- Holds the upper end of a fixed gear pin in a servo's glass-filled nylon cover.
- Pin: 2.0 mm, h6, hardened and ground. It enters 3.1 mm past the face that looks toward the gears, and must go in by hand as the cover is closed.
- Cover: its ceiling lies 0.15 mm behind that face, and the plastic there is 3.95 mm thick and must not be pierced. A bearing's edge is 5.5 mm from the pin's axis. The cover's moulded seats come out within ±0.05 mm of their drawn diameter.
- Load: 275 N sideways when the servo stalls; the nylon should see less than 30 MPa.
- A steel gear may rub on the face, in grease.
- Quantity: 5,000 a year.

Straight in the nylon, the pin would press with 275 / (2 × 3.1) = 44 MPa, which is too much. A bush 5 mm across and 3.3 mm long spreads the load. With chamfers and the proud end taken off, about 2.85 mm of it bears: 275 / (5 × 2.85) = 19 MPa. It still leaves 2.9 mm between itself and the bearing.

The outside is knurled to 5.15 mm over its crests, 0.15 mm over its 5.0 mm seat, to bite in the nylon when pressed in. With only 0.03 mm over, a seat moulded at 5.05 mm leaves the bush 0.02 mm loose, and it can drop out as the cover comes down. At 5.15 mm the knurl still bites by 0.1 mm in the widest seat. The bore is reamed to 2.0 mm for a push fit on the pin, with a 0.3 mm chamfer at the mouth, since the pin has to find it while the cover comes down.

Brass turns quickly from bar, and a greased steel gear can rub on its face without harm, which nylon would not stand as well.

CAD program (build123d, mm):

```python
"""Cover bush."""

import math
from build123d import *

EDGE, LEAD_IN, WIDE_LEAD_IN = 0.1, 0.2, 0.3  # broken edges; chamfers where walls are thin, and where they are not
PIN_D = 2.0
BUSH_PRESS = 0.15  # over the knurl's crests, so that it bites in the widest seat too
COVER_BUSH = (5.0, 3.3)


def section(points):
    """Half of a round piece, from (radius, z) corners."""
    with BuildSketch(Plane.XZ) as shape:
        with BuildLine():
            Polyline(*points, close=True)
        make_face()
    return shape.sketch


def seat(x, z, diameter, depth, lead=LEAD_IN):
    """The room of a round seat with its lead-in; it runs from its mouth at z, upward if depth is positive."""
    r, way = diameter / 2, math.copysign(1, depth)
    with BuildPart() as room:
        revolve(section([(0, z), (r + lead, z), (r, z + way * lead), (r, z + depth), (0, z + depth)]), Axis.Z)
    return Pos(x, 0) * room.part


def ring(bore, outside, height, edge=EDGE):
    """The section of a plain ring with broken outer edges."""
    r = outside / 2
    return [(bore / 2, 0), (r - edge, 0), (r, edge), (r, height - edge), (r - edge, height), (bore / 2, height)]


def bush_lead(seat_d):
    return WIDE_LEAD_IN if seat_d > 4 else LEAD_IN


def bush(seat_d, length):
    """Knurled outside, to bite in the nylon; the pin enters at the top."""
    with BuildPart() as bush:
        revolve(section(ring(PIN_D, seat_d + BUSH_PRESS, length)), Axis.Z)
        add(seat(0, length, PIN_D, -length, bush_lead(seat_d)), mode=Mode.SUBTRACT)
    return bush.part


result = bush(*COVER_BUSH)
```
